The horizontal beam of a take-out robot ends in a plastic cap that hangs 22 mm lower than the beam. Cables or sleeves could catch behind that edge, and people need to notice the moving tip.

Design a guard for the beam's underside, just behind the cap:
- The beam is flat below and 55 mm wide. The cap's back face is the datum along it.
- Two M4 threads in the underside, 30 and 60 mm from the datum and 28 mm from the beam's rear side.
- The guard meets the cap over its full 22 mm drop, and falls away toward the beam behind.
- It may not stand out past the beam's sides or below the cap, because the arms' carriages run alongside.
- It carries no load beyond a knock, but moves with the beam at up to 3 m/s.
- It comes off from below. 300 a year.

A shallow channel, closed from below, does this job: a floor against the beam, a cheek down each side, and a second sheet between the cheeks. Both pieces are laser-cut from 1.5 mm DC01; the channel is bent twice and the second sheet once. They are TIG-welded along the cheeks' lower edges and ground flush, then powder-coated red so that the tip stands out.

The floor is 55 x 75 mm, as wide as the beam, so the cheeks stay flush with its sides. Its length takes both screws, with 15 mm left behind the second.

The cheeks are 22 mm deep where they meet the cap and keep that depth for 34 mm. They then slope up, to 9 mm at the floor's end and on to the beam 28 mm behind it, so a cable that lies across the slope slides past the cap. If they ended with the floor, a cable drawn along the beam would hook on two square edges 9 mm deep. A cheek can't be bent along an edge where it runs out to nothing, so behind the floor it goes on flat, past a small slit that frees the end of the bend.

The 4.5 mm holes lie in the floor between the cheeks, where the screw heads are shielded and still within reach of a key from below. One cheek also has two narrow upright slots near the cap.

An open channel would leave a pocket 52 mm wide and 20.5 mm deep behind the cap's edge, where a sleeve or a loop of cable can still catch. The second sheet closes it: 52 mm wide and flush with the cheeks' lower edges, from the cap to the beam. Its rear end is ground to lie flat on the beam, so that no step is left there.

The second sheet has a 10 mm hole below each screw, for the key and the head, which is 7.6 mm wide on an M4 button screw. The front hole runs 1 mm over the bend and may be pulled a little out of round; the head has 1.2 mm to spare all round.

CAD program (build123d, mm):

```python
"""Tip guard, drawn where it sits on the robot: the cap's back face is at y = -850, and the guard runs from there toward +y.
The beam's underside is at z = 160 and its rear side at x = -60."""

import math
from collections import defaultdict, namedtuple
from build123d import *

X, Y, Z = Vector(1, 0, 0), Vector(0, 1, 0), Vector(0, 0, 1)
Thread = namedtuple("Thread", "pitch clear sink head high key")
M = {3: Thread(0.5, 3.4, 6.5, 5.5, 3, 2.5), 4: Thread(0.7, 4.5, 8, 7, 4, 3), 5: Thread(0.8, 5.5, 9.5, 8.5, 5, 4),
     6: Thread(1, 6.6, 11, 10, 6, 5), 8: Thread(1.25, 9, 14.5, 13, 8, 6), 10: Thread(1.5, 11, 17.5, 16, 10, 8)}
THIN = 1.5
KICK_Y0 = -850
KICK_W = 60
KICK_FACE = -5
KICK_Z0 = 160
KICK_CAP_Z0 = 138
GUARD_L, GUARD_SCREWS = 75, [(-32, y, KICK_Z0) for y in (-820, -790)]


def frame(at, z_dir=Z, x_dir=None):
    return Plane(origin=Vector(at), z_dir=z_dir, x_dir=x_dir).location


def rounds(points, way, d, length, mode=Mode.ADD):
    """Cylinders that start at the points and run along way."""
    with Locations(*[frame(p, way) for p in points]):
        Cylinder(d / 2, length, align=(Align.CENTER, Align.CENTER, Align.MIN), mode=mode)


def holes(points, way, d, depth):
    rounds(points, way, d, depth, Mode.SUBTRACT)


def outline(points, radius=0):
    """A polygon; a corner takes its own third number, or radius, as its fillet."""
    points = [p for k, p in enumerate(points) if p[:2] != points[k - 1][:2]]
    if sum(a[0] * b[1] - a[1] * b[0] for a, b in zip(points, points[1:] + points[:1])) < 0:
        points.reverse()
    with BuildSketch() as sketch:
        Polygon(*[p[:2] for p in points], align=None)
        for p in points:
            if r := p[2] if len(p) > 2 else radius:
                fillet(sketch.vertices().sort_by_distance((p[0], p[1], 0))[0], r)
    return sketch.sketch


def rectangle(a0, a1, b0, b1, radius=0):
    return outline([(a0, b0), (a1, b0), (a1, b1), (a0, b1)], radius)


def prism(sketch, axis, start, end, mode=Mode.ADD):
    """The sketch run along an axis; its coordinates are the other two, in the order x, y, z."""
    plane, way = {"x": (Plane.YZ, X), "y": (Plane.XZ, Y), "z": (Plane.XY, Z)}[axis]
    extrude(Pos(way * start) * (plane * sketch), amount=end - start, dir=way, mode=mode)


def folded(t, outward, *panels):
    """Bent sheet, inner radius t. Panels are the corners of its outer faces; outward is the side that the first one looks to.
    Each further panel is bent from the first earlier one that it meets; its other seams stay open."""
    panels = [[Vector(p) for p in panel] for panel in panels]
    sides = lambda panel: list(zip(panel, panel[1:] + panel[:1]))
    normal = lambda panel: sum((a.cross(b) for a, b in sides(panel)), Vector()).normalized()

    def shared(one, other):
        for i, (a, b) in enumerate(sides(one)):
            way = (b - a).normalized()
            for j, (c, d) in enumerate(sides(other)):
                low, high = sorted(((c - a).dot(way), (d - a).dot(way)))
                if (c - a).cross(way).length + (d - a).cross(way).length < 1e-6 and min(high, (b - a).length) - max(low, 0) > 1:
                    return i, j, (d - c).dot(way) > 0

    if normal(panels[0]).dot(outward) < 0:
        panels[0].reverse()
    trims, bends, solids = defaultdict(float), [], []
    for k, panel in enumerate(panels[1:], 1):
        parent, *seams = [n for n in range(k) if shared(panels[n], panel)]
        if shared(panels[parent], panel)[2]:
            panel.reverse()
        i, j, _ = shared(panels[parent], panel)
        n0, n1 = normal(panels[parent]), normal(panel)
        convex = n0.cross(n1).dot(sides(panels[parent])[i][1] - panels[parent][i]) > 0
        trims[parent, i] = trims[k, j] = (2 * t if convex else t) * math.tan(math.radians(n0.get_angle(n1)) / 2)
        bends.append((parent, i, k, j, convex))
        for n in seams:
            trims[k, shared(panels[n], panel)[1]] = t + 0.25
    flats = []
    for k, panel in enumerate(panels):
        ins = [normal(panel).cross((b - a).normalized()) for a, b in sides(panel)]
        flat = []
        for i, corner in enumerate(panel):
            u, v, a, b = ins[i - 1], ins[i], trims[k, (i - 1) % len(panel)], trims[k, i]
            c = u.dot(v)
            flat.append(corner + (u * (a - c * b) + v * (b - c * a)) / (1 - c * c))
        flats.append(flat)
        solids.append(Solid.extrude(Face(Wire.make_polygon(flat)), normal(panel) * -t))
    for parent, i, k, j, convex in bends:
        (a, b), (c, d), n0, n1 = sides(flats[parent])[i], sides(flats[k])[j], normal(panels[parent]), normal(panels[k])
        way = (b - a).normalized()
        start, end = max(0, (d - a).dot(way)), min((b - a).length, (c - a).dot(way))
        p0, p1 = a + way * start, d + way * (start - (d - a).dot(way))
        radius = 2 * t if convex else -t
        centre, middle = p0 - n0 * radius, (n0 + n1).normalized()
        rim = [Edge.make_three_point_arc(p0, centre + middle * radius, p1), Edge.make_line(p1, p1 - n1 * t),
               Edge.make_three_point_arc(p1 - n1 * t, centre + middle * (radius - t), p0 - n0 * t), Edge.make_line(p0 - n0 * t, p0)]
        solids.append(Solid.extrude(Face(Wire(rim)), way * (end - start)))
    add(solids)


x1, y0, y1, z1 = KICK_FACE, KICK_Y0, KICK_Y0 + GUARD_L, KICK_Z0
slope = (z1 - 9 - KICK_CAP_Z0) / (GUARD_L - 34)
y2 = y1 + 9 / slope  # where the slope meets the beam
upright = THIN * math.hypot(1, slope)  # the sloping sheet's thickness, measured along z
with BuildPart() as part:
    folded(THIN, Z, [(x1, y0, z1), (x1, y1, z1), (-KICK_W, y1, z1), (-KICK_W, y0, z1)],
           *[[(x, y0, z1), (x, y1, z1), (x, y1, z1 - 9), (x, y0 + 34, KICK_CAP_Z0), (x, y0, KICK_CAP_Z0)] for x in (x1, -KICK_W)])
    # Behind the floor the cheeks run on flat to the beam; a slit frees the end of each bend
    for x in (-KICK_W, x1 - THIN):
        prism(outline([(y1, z1 - 9), (y2, z1), (y1 + THIN, z1), (y1 + THIN, z1 - 4), (y1, z1 - 4)]), "x", x, x + THIN)
    # A second sheet, welded in between the cheeks, closes the guard from below; its rear end is ground flat against the beam
    prism(outline([(y0, KICK_CAP_Z0), (y0 + 34, KICK_CAP_Z0), (y2, z1), (y2 - upright / slope, z1),
                   (y0 + 34 - (upright - THIN) / slope, KICK_CAP_Z0 + THIN), (y0, KICK_CAP_Z0 + THIN)]), "x", THIN - KICK_W, x1 - THIN)
    holes([(x, y, KICK_CAP_Z0) for x, y, _ in GUARD_SCREWS], Z, 10, 18)  # for the screws' heads and the key
    holes(GUARD_SCREWS, -Z, M[4].clear, THIN)
    for y in (y0 + 9, y0 + 17):
        prism(rectangle(y - 1, y + 1, KICK_CAP_Z0 + 4, z1 - 8, 0.9), "x", x1 - THIN, x1, Mode.SUBTRACT)

result = part.part
```
